The swinging half of a fruit bin filler runs on an arc-shaped track. Please design the fixed post that stops it at the left end.

Heights are from the top of the base beam that the post stands on, a 50 mm square steel tube. A rubber buffer, 25 mm across, meets the post squarely with its middle at 545. On that same side a 10 mm thick track seat is welded to the post, its underside at 497.5. The track bolted to this seat ties the post to its neighbours along the line of the blow.

If a switch fails, the buffer arrives at 0.22 m/s with about 12 J, which peaks near 3 kN. After that the motor may go on pushing with 0.8 kN. A lid, cut to suit, will close the top. The hall is dry. We need 30 a year.

The post needs a flat face for the buffer and enough stiffness to take a knock. I use 50 x 50 x 3 square tube in S235, sawn square at both ends and welded upright on the beam. Between its rounded corners of 6 mm the face is flat for 38 mm, which leaves 6.5 mm on each side of the buffer.

At 565 mm long, it ends 7.5 above the buffer's upper edge.

The tube's section modulus is about 7.8 cm³. The motor's steady 0.8 kN at 545 mm gives 436 N m, or 56 MPa, even with no help from the track. The 3 kN peak is another matter: alone, the post would see about 210 MPa, close to yield. With the track seat holding it at 502.5, only 42.5 mm stands free, and the stress there is about 16 MPa. So the seat's weld matters as much as the tube.

CAD program (build123d, mm):

```python
"""End post, lying along x, with its foot on the base beam at x = 0. BUFFER_Z, TRACK_TOP and END_POST_TOP are heights above the floor, 135 more than from the beam's top."""

import math
from collections import namedtuple
from build123d import *

X, Y, Z = Vector(1, 0, 0), Vector(0, 1, 0), Vector(0, 0, 1)
ON_END = (Align.CENTER, Align.CENTER, Align.MIN)
CUT = Mode.SUBTRACT
SIDES = (-1, 1)  # left, right
CLEAR = {4: 4.5, 5: 5.5, 6: 6.6, 8: 9, 10: 11, 12: 13.5, 14: 15.5, 16: 18}  # ISO 273 clearance holes
NUT_HOLE = {5: 7, 6: 8, 10: 12.5, 14: 16.8}  # for the centring collars of DIN 929 weld nuts


def sin(degrees):
    return math.sin(math.radians(degrees))


def cos(degrees):
    return math.cos(math.radians(degrees))


PIVOT_Y = 2930
LEFT_STATION = -21.5
BEAM, WALL = 50, 3  # square tube
BASE_Z = 110  # the beams' middle
BASE_TOP, BASE_UNDER = BASE_Z + BEAM / 2, BASE_Z - BEAM / 2
FRONT_BEAM_Y, FRONT_BEAM_X = 1045, 1294
TONGUE_Y, REAR_BEAM_X, PIVOT_SPAN = -20, 330, 200
SPLAY = 29  # the side beams to the middle line
FEET = [(0, 20), *[(s * 1130, FRONT_BEAM_Y) for s in SIDES], *[(s * 270, PIVOT_Y + PIVOT_SPAN / 2) for s in SIDES], (0, 1180)]
PLATE_T = 8
TRACK_R = 1800
TRACK_T = 15
TRACK_TOP = 657.5
POST_ANGLES = (-19, 0, 19)
CAP_T = 10
END_POST_TOP, BUFFER_Z = 700, 680
NOSE_Z = (70, 185)
NOSE_BOLTS = (110, 350)
CABINET_Z = 170
UPRIGHT_TOP = 690
CABINET_BOLTS = (80, 480)
TUBE = 40
FRAME_X = 235  # middle of rails, posts and front struts
FRAME_IN = FRAME_X - TUBE / 2
PIVOT_TUBE = 80
PIVOT_Z = (210, 315)
BOOM_FROM, BOOM_TO, BOOM_W, BOOM_H, BOOM_WALL = Vector(0, -PIVOT_TUBE / 2, 262), Vector(0, -1615, 1185), 50, 80, 6
REAR_TIE, TIE_END_T, STRUT_HEAD_Y = (60, 120, 5), 5, -1651
RAIL_FROM, RAIL_TO = (-1510, 1160), (-2100, 1313)
POST_Y, POST_D, POST_Z = -2130, 60, (1285, 1846)
CROSSBAR_Y, CROSSBAR_Z, CROSSBAR_X = -1780, 817, 449
STRUT_TOP_Y = -2065
LEG = 25
LEG_X = 167.5
LEG_ON_BOOM = 250
WHEEL_ANGLE = 12
WHEEL_D = 125
WHEEL_Z = TRACK_TOP + WHEEL_D / 2
FORK = (140, 80)
FORK_WALL = 6
FORK_UNDER = 664
BUFFER_H = 20
FORK_TOP = CROSSBAR_Z - TUBE / 2 - PLATE_T
BRACKET_Z = 1582.5
BRACKET_BOLTS = (-155, 0, 155)
BOOM_CLIPS = [(820, 4), (1330, 4)]
WINCH_D = 51
WINCH_WALL = 4
WINCH_L = 270
WINCH_GEAR_X = -305
WINCH_Z = 1028
BELT_W = 250
CLAMP_BAR, CLAMP_L, CLAMP_SCREWS = (4, 20), 240, [50 * k for k in range(-2, 3)]  # the bar screws one end of the lifting curtain to the winch tube, under two dead turns
CURTAIN_SLOPE = 21
WINCH_GUARD_R = 48
HANGER = (20, 35)
HANGER_TAPS = (-10, 10)
GUARD_PIN_D, GUARD_PIN_L, GUARD_PIN_OUT, GUARD_PIN_X = 3, 12, 3, 6  # one in each hanger locates the guard, by a hole and a slot
FEED_SLOPE = 18
TAIL = (225, 843)
FEED_DRUM_D = 88.9
FEED_DRUM_WALL = 3.2
LAGGING_T = 3.2  # rubber on the tail drum, which drives
SIDE_H = 150
LEG_PLATE_T = 6
COLUMN_X = 155
COLUMN_T = 5
COLUMN_IN = COLUMN_X - COLUMN_T
TIE = 16
TIE_SCREWS = (-90, 90)
CAP_STRUT_W = 36
CAP_STRUT_SCREWS = (-10, 10)
FINGER_DRUM_D = 120
FINGER_DRUM_WALL = 2
FINGER_DRUM_L = BELT_W + 3
TAKE_UP_W = 160
TAKE_UP_RIB = (6, 12)
JACK_BOLTS = (-17, 17)
JACK_BLOCK = (16, 50, 20)
STOP_BLOCK = (35, 20, 27)
STOP_SCREWS = (-10, 10)
STOP_BUFFER_X = 17
STOP_PAD = (20, 20, 30)
CROSS_TUBE_D = 38
BAR_T = 16
BAR_Z = (-6, 44)
CURTAIN_BOLTS = [(40 * k - 100, 19) for k in range(6)]
CASE_DEEP = 32
SHEET_R = (110, 340)
ROD_D = 12
SHEET_HUB_D = 90
ROD_DEEP = 22
DESK_LUG_L = 30
Unit = namedtuple("Unit", "bore length width bolts hole flange hub seat middle short ring rim bolt grub")  # insert bearing units
UCFL204 = Unit(20, 113, 60, 90, 12, 12, 25.5, 47, 15, 12.7, 31, 28.2, 10, 6)
UCP205 = Unit(25, 140, 38, 105, 13, 15, 36.5, 52, 0, 14.3, 34.1, 33.7, 10, 6)
WormBox = namedtuple("WormBox", "centres half top side face sleeve flange bore key circle screw worm")  # NMRV pattern
BOX_50 = WormBox(50, 60, 84, 42.5, 43.5, 46, 80, 25, 8, 85, 8, 24)
LIFT_ARM = 85
SPACERS = {"Torque spacer": 56, "Tail spacer": 86}  # between a torque arm and its plate
LIFT_BOSS = (20, 28)  # welded through the left rear strut


def spot(frame, point):
    return (frame * Pos(*point)).position


def along(frame, way):
    return spot(frame, way) - frame.position


def seat(point, z, x=None):
    """A place at a point, with its z and x axes as given."""
    return Plane(tuple(point), x_dir=x, z_dir=z).location


PIVOT = Pos(0, PIVOT_Y, 0)
FEED_ON_SWING = Pos(0, *TAIL) * Rot(-FEED_SLOPE, 0, 0)


def on_track(angle):
    """The track's middle at an angle about the kingpin, with y toward the kingpin."""
    return Rot(0, 0, angle) * Pos(0, -TRACK_R, 0)


STOP_X = FORK[0] / 2 + BUFFER_H
END_ANGLE = WHEEL_ANGLE - LEFT_STATION
END_POST = spot(PIVOT * on_track(END_ANGLE), (STOP_X + BEAM / 2, 0, 0))
SPLAY_WAY = Vector(-sin(SPLAY), cos(SPLAY), 0)
KNEE = END_POST - SPLAY_WAY * 45 + Z * BASE_Z  # where tie and side beam meet
BOOM_WAY = (BOOM_TO - BOOM_FROM).normalized()
BOOM_UP = BOOM_WAY.cross(X)
RAIL_WAY = Vector(0, RAIL_TO[0] - RAIL_FROM[0], RAIL_TO[1] - RAIL_FROM[1]).normalized()
RAIL_UP = RAIL_WAY.cross(X)


def on_boom(distance, up=0, x=0):
    return BOOM_FROM + BOOM_WAY * distance + BOOM_UP * up + X * x


def rail_z(y, above=0):
    """Height of the side rail's middle line at y, or of a line that far above it."""
    return RAIL_FROM[1] + (y - RAIL_FROM[0]) * RAIL_WAY.Z / RAIL_WAY.Y + above / RAIL_UP.Z


STRUT_X, REAR_TIE_X, REAR_TIE_Y = FRAME_IN - TUBE / 2, FRAME_IN - TIE_END_T, BOOM_TO.Y - REAR_TIE[0] / 2
STRUT_FOOT, STRUT_HEAD = Vector(0, CROSSBAR_Y, CROSSBAR_Z + TUBE / 2), Vector(0, STRUT_HEAD_Y, BOOM_TO.Z - REAR_TIE[1] / 2)
STRUT_WAY = (STRUT_HEAD - STRUT_FOOT).normalized()
STRUT_BACK = STRUT_WAY.cross(X)
WINCH_STANDOFF = TUBE / 2 + UCP205.hub
WINCH_ON_STRUT = STRUT_FOOT + STRUT_WAY * round((WINCH_Z - STRUT_BACK.Z * WINCH_STANDOFF - STRUT_FOOT.Z) / STRUT_WAY.Z)
WINCH = WINCH_ON_STRUT + STRUT_BACK * WINCH_STANDOFF
LIFT_EYE = WINCH_ON_STRUT - STRUT_WAY * LIFT_ARM
WINCH_GUARD = Pos(WINCH) * Rot(-CURTAIN_SLOPE, 0, 0)
HANGER_HEAD = Vector(0, REAR_TIE_Y, STRUT_HEAD.Z)
HANGER_Y = spot(WINCH_GUARD.inverse(), HANGER_HEAD).Y
LEG_FOOT = on_boom(LEG_ON_BOOM, BOOM_H / 2 + TUBE)
FEED_UP = along(FEED_ON_SWING, Z)
LEG_HEAD = LEG_FOOT + BOOM_UP * ((spot(FEED_ON_SWING, (0, 0, -SIDE_H / 2 - LEG_PLATE_T)) - LEG_FOOT).dot(FEED_UP) / BOOM_UP.dot(FEED_UP))
ROD_L = SHEET_R[1] - SHEET_HUB_D / 2 + ROD_DEEP


def boss(d, points, way, length, mode=Mode.ADD):
    with Locations(*[seat(point, way) for point in points]):
        Cylinder(d / 2, length, align=ON_END, mode=mode)


def holes(d, points, way, depth):
    boss(d, points, way, depth, CUT)


def both(half):
    return -half, half


def at_x(x):
    return Plane.YZ.offset(x)


Section = namedtuple("Section", "w h wall round_edged", defaults=[False])  # h = 0: round; wall = 0: solid
Member = namedtuple("Member", "section length cuts holes place")


def member(section, start, end, up=Z, cuts=(None, None), drilled=()):
    """A sawn length between two points. cuts: the normal of each end that isn't square; drilled: (diameter, mouth, direction, depth). Its own x runs along it from the start."""
    start, end = Vector(start), Vector(end)
    way = (end - start).normalized()
    place = seat(start, up - way * up.dot(way), way)
    own = place.inverse()
    return Member(Section(*section), (end - start).length, [along(own, normal or way) for normal in cuts], [(d, spot(own, mouth), along(own, into), depth) for d, mouth, into, depth in drilled], place)


def cut_length(section, length, *drilled):
    return member(section, (0, 0, 0), (length, 0, 0), drilled=drilled)


def tube_corner(section):
    return 2 * section.wall


def stud_hole(x, y):
    return CLEAR[16], (x, y, BASE_UNDER), Z, WALL + 1


def end_taps(size, length, depth, y=0):
    return (size, (0, y, 0), X, depth), (size, (length, y, 0), -X, depth)


def side_beam_at(y):
    return KNEE + SPLAY_WAY * ((y - KNEE.Y) / SPLAY_WAY.Y)


SQUARE_50, SQUARE_40 = (BEAM, BEAM, WALL), (TUBE, TUBE, WALL)
BEHIND_FRONT_BEAM, TRACK_BEAM_Y = FRONT_BEAM_Y + BEAM / 2, PIVOT_Y - TRACK_R * cos(POST_ANGLES[-1])
PIVOT_BEAM_Y, REAR_BEAM_Y = PIVOT_Y - PIVOT_SPAN / 2, PIVOT_Y + PIVOT_SPAN / 2
PIVOT_BEAM_X = side_beam_at(PIVOT_BEAM_Y).X - BEAM / 2 / cos(SPLAY)
TRACK_UNDER = TRACK_TOP - TRACK_T
FORK_BOLTS = both(UCFL204.bolts / 2)
GUIDE_BOLT_Y = POST_Y + 5
SLEEVE = {8: 14, 10: 16}  # welded into a tube, round a bolt of that size
SLEEVE_HOLE = {size: d + 0.2 for size, d in SLEEVE.items()}
WINCH_BOLT_HOLES = [(SLEEVE_HOLE[10], WINCH_ON_STRUT + STRUT_WAY * a + STRUT_BACK * (TUBE / 2), -STRUT_BACK, TUBE) for a in both(UCP205.bolts / 2)]
MEMBERS = {
    "Front beam": member(SQUARE_50, (-FRONT_BEAM_X, FRONT_BEAM_Y, BASE_Z), (FRONT_BEAM_X, FRONT_BEAM_Y, BASE_Z), drilled=[stud_hole(*foot) for foot in FEET[1:3]]),
    "Tongue": member(SQUARE_50, (0, TONGUE_Y, BASE_Z), (0, FRONT_BEAM_Y - BEAM / 2, BASE_Z), drilled=[stud_hole(*FEET[0]), *[(SLEEVE_HOLE[8], (0, y, BASE_TOP), -Z, BEAM) for y in NOSE_BOLTS]]),
    "Spine": member(SQUARE_50, (0, BEHIND_FRONT_BEAM, BASE_Z), (0, PIVOT_BEAM_Y - BEAM / 2, BASE_Z), drilled=[stud_hole(*FEET[5])]),
    "Tie": member(SQUARE_50, (KNEE.X, BEHIND_FRONT_BEAM, BASE_Z), KNEE, cuts=(None, Y + SPLAY_WAY)),
    "Side beam": member(SQUARE_50, KNEE, side_beam_at(REAR_BEAM_Y - BEAM / 2), cuts=(Y + SPLAY_WAY, Y)),
    "Track beam": member(SQUARE_50, (BEAM / 2, TRACK_BEAM_Y, BASE_Z), (KNEE.X - BEAM / 2, TRACK_BEAM_Y, BASE_Z)),
    "Pivot beam": member(SQUARE_50, (-PIVOT_BEAM_X, PIVOT_BEAM_Y, BASE_Z), (PIVOT_BEAM_X, PIVOT_BEAM_Y, BASE_Z), cuts=[Vector(s * cos(SPLAY), sin(SPLAY), 0) for s in SIDES]),
    "Rear beam": member(SQUARE_50, (-REAR_BEAM_X, REAR_BEAM_Y, BASE_Z), (REAR_BEAM_X, REAR_BEAM_Y, BASE_Z), drilled=[stud_hole(*foot) for foot in FEET[3:5]]),
    "Track post": member(SQUARE_50, (0, 0, BASE_TOP), (0, 0, TRACK_UNDER - CAP_T), up=Y),
    "End post": member(SQUARE_50, (0, 0, BASE_TOP), (0, 0, END_POST_TOP), up=Y),
    "Upright": member(SQUARE_50, (0, 0, BASE_TOP), (0, 0, UPRIGHT_TOP), up=Y, drilled=[(SLEEVE_HOLE[8], (0, BEAM / 2, CABINET_Z + z), -Y, BEAM) for z in CABINET_BOLTS]),
    "Nose spacer": cut_length((20, 0, 5), NOSE_Z[1] - BASE_TOP),
    "Pivot tube": member((PIVOT_TUBE, PIVOT_TUBE, 4), (0, 0, PIVOT_Z[0]), (0, 0, PIVOT_Z[1]), up=Y),
    "Boom": member((BOOM_W, BOOM_H, BOOM_WALL), BOOM_FROM, BOOM_TO, cuts=(Y, Y), drilled=[(5, on_boom(*screw, BOOM_W / 2), -X, BOOM_WALL + 1) for screw in BOOM_CLIPS]),
    "Rear tie": member(REAR_TIE, (-REAR_TIE_X, REAR_TIE_Y, BOOM_TO.Z), (REAR_TIE_X, REAR_TIE_Y, BOOM_TO.Z)),
    "Side rail": member(SQUARE_40, (0, *RAIL_FROM), (0, *RAIL_TO), cuts=(None, Y)),
    "Guide post": member((TUBE, POST_D, WALL), (0, POST_Y, POST_Z[0]), (0, POST_Y, POST_Z[1]), up=Y, drilled=[(SLEEVE_HOLE[8], (TUBE / 2, GUIDE_BOLT_Y, BRACKET_Z + z), -X, TUBE) for z in BRACKET_BOLTS]),
    "Cross tie": cut_length(SQUARE_40, 2 * FRAME_IN),
    "Crossbar": member((BEAM, TUBE, WALL), (-CROSSBAR_X, CROSSBAR_Y, CROSSBAR_Z), (CROSSBAR_X, CROSSBAR_Y, CROSSBAR_Z), cuts=[Vector(s, 0, 1) for s in SIDES]),
    "Front strut": member(SQUARE_40, STRUT_FOOT, (0, STRUT_TOP_Y, rail_z(STRUT_TOP_Y, -TUBE / 2)), cuts=(Z, RAIL_UP)),
    "Rear strut": member(SQUARE_40, STRUT_FOOT, STRUT_HEAD, cuts=(Z, Z), drilled=WINCH_BOLT_HOLES),
    "Torque strut": member(SQUARE_40, STRUT_FOOT, STRUT_HEAD, cuts=(Z, Z), drilled=[(LIFT_BOSS[0] + 0.2, LIFT_EYE + X * (TUBE / 2), -X, TUBE), *WINCH_BOLT_HOLES]),
    "Leg bar": cut_length(SQUARE_40, 2 * LEG_X + LEG),
    "Leg": member((LEG, LEG, 2), LEG_FOOT, LEG_HEAD, cuts=(None, FEED_UP)),
    "Rung": cut_length((15, 15, 1.5), 2 * LEG_X - LEG),

    "Wheel fork": member((*FORK, FORK_WALL), (0, 0, FORK_UNDER), (0, 0, FORK_TOP), up=Y, drilled=[
        (24, (0, FORK[1] / 2, WHEEL_Z), -Y, FORK[1]), (6, (FORK[0] / 2, 0, BUFFER_Z), -X, FORK_WALL + 1),
        *[(NUT_HOLE[10], (x, s * FORK[1] / 2, WHEEL_Z), -Y * s, FORK_WALL + 1) for x in FORK_BOLTS for s in SIDES]]),
    "Beam sleeve": cut_length((SLEEVE[8], 0, 2.5), BEAM),
    "Post sleeve": cut_length((SLEEVE[8], 0, 2.5), TUBE),
    "Strut sleeve": cut_length((SLEEVE[10], 0, 2.5), TUBE),
    **{name: cut_length((18, 0, 4.5), length) for name, length in SPACERS.items()},
    "Winch sleeve": cut_length((32, 0, 3.3), -WINCH_GEAR_X - BOX_50.sleeve - STRUT_X - UCP205.ring + UCP205.short),
    "Winch tube": cut_length((WINCH_D, 0, WINCH_WALL), WINCH_L, *[(5, (WINCH_L / 2 + x, 0, WINCH_D / 2), -Z, WINCH_WALL + 1) for x in CLAMP_SCREWS]),
    "Clamp bar": cut_length((*CLAMP_BAR, 0, True), CLAMP_L),
    "Guard hanger": member((*HANGER, 0), spot(WINCH_GUARD, (0, HANGER_Y, WINCH_GUARD_R)), HANGER_HEAD, cuts=(None, Z), drilled=[
        (GUARD_PIN_D, spot(WINCH_GUARD, (GUARD_PIN_X, HANGER_Y, WINCH_GUARD_R)), along(WINCH_GUARD, Z), GUARD_PIN_L - GUARD_PIN_OUT),
        *[(6, spot(WINCH_GUARD, (0, HANGER_Y + y, WINCH_GUARD_R)), along(WINCH_GUARD, Z), 20) for y in HANGER_TAPS]]),
    "Feed drum tube": cut_length((FEED_DRUM_D, 0, FEED_DRUM_WALL), BELT_W),
    "Tail drum tube": cut_length((FEED_DRUM_D - 2 * LAGGING_T, 0, FEED_DRUM_WALL), BELT_W),
    "Finger drum tube": cut_length((FINGER_DRUM_D, 0, FINGER_DRUM_WALL), FINGER_DRUM_L),
    "Cross tube": cut_length((CROSS_TUBE_D, 0, 2), 2 * COLUMN_X - 0.6),
    "Curtain bar": cut_length((BAR_T, BAR_Z[1] - BAR_Z[0], 0, True), 2 * COLUMN_IN, *[(6, (COLUMN_IN + x, BAR_T / 2, z - sum(BAR_Z) / 2), -Y, BAR_T) for x, z in CURTAIN_BOLTS]),
    "Cap tie": cut_length((TIE, TIE, 0), 2 * COLUMN_IN, *end_taps(6, 2 * COLUMN_IN, 20), *[(6, (COLUMN_IN + x, 0, TIE / 2), -Z, TIE) for x in TIE_SCREWS]),
    "Cap strut": cut_length((CAP_STRUT_W, TIE, 0), 2 * COLUMN_IN, *[tap for y in CAP_STRUT_SCREWS for tap in end_taps(6, 2 * COLUMN_IN, 20, y)]),
    "Desk lug": cut_length((TIE, TIE, 0), DESK_LUG_L, (5, (0, 0, 0), X, DESK_LUG_L)),
    "Jack block": member((JACK_BLOCK[0], JACK_BLOCK[2], 0), (0, -JACK_BLOCK[1] / 2, 0), (0, JACK_BLOCK[1] / 2, 0), drilled=[(8, (0, 0, JACK_BLOCK[2] / 2), -Z, JACK_BLOCK[2]), *[(CLEAR[6], (JACK_BLOCK[0] / 2, y, 0), -X, JACK_BLOCK[0]) for y in JACK_BOLTS]]),
    "Take-up rib": cut_length((*TAKE_UP_RIB, 0), TAKE_UP_W - 10),
    "Lift stop": cut_length((*STOP_BLOCK[:2], 0), STOP_BLOCK[2], (6, (STOP_BUFFER_X, 0, STOP_BLOCK[1] / 2), -Z, STOP_BLOCK[1]), *[(CLEAR[8], (0, y, 0), X, STOP_BLOCK[2]) for y in STOP_SCREWS]),
    "Stop pad": cut_length((*STOP_PAD[:2], 0), STOP_PAD[2]),
    "Case spacer": cut_length((12, 0, 2.5), CASE_DEEP),
    "Sheet rod": cut_length((ROD_D, 0, 0), ROD_L, end_taps(6, ROD_L, 18)[1])}
name = "End post"

section, length, cuts, drilled, _ = MEMBERS[name]
over = 2 * max(section.w, section.h)
with BuildPart() as part:
    with BuildSketch(at_x(-over)):
        if not section.h:
            Circle(section.w / 2)
            if section.wall:
                Circle(section.w / 2 - section.wall, mode=CUT)
        elif section.wall:
            RectangleRounded(section.w, section.h, tube_corner(section))
            RectangleRounded(section.w - 2 * section.wall, section.h - 2 * section.wall, section.wall, mode=CUT)
        elif section.round_edged:
            SlotOverall(section.h, section.w, rotation=90)
        else:
            Rectangle(section.w, section.h)
    extrude(amount=length + 2 * over)
    for x, normal, way in zip((0, length), cuts, (1, -1)):
        split(bisect_by=Plane((x, 0, 0), z_dir=normal * math.copysign(1, way * normal.X)))
    for d, mouth, into, depth in drilled:
        holes(d, [mouth], into, depth)

result = part.part
```
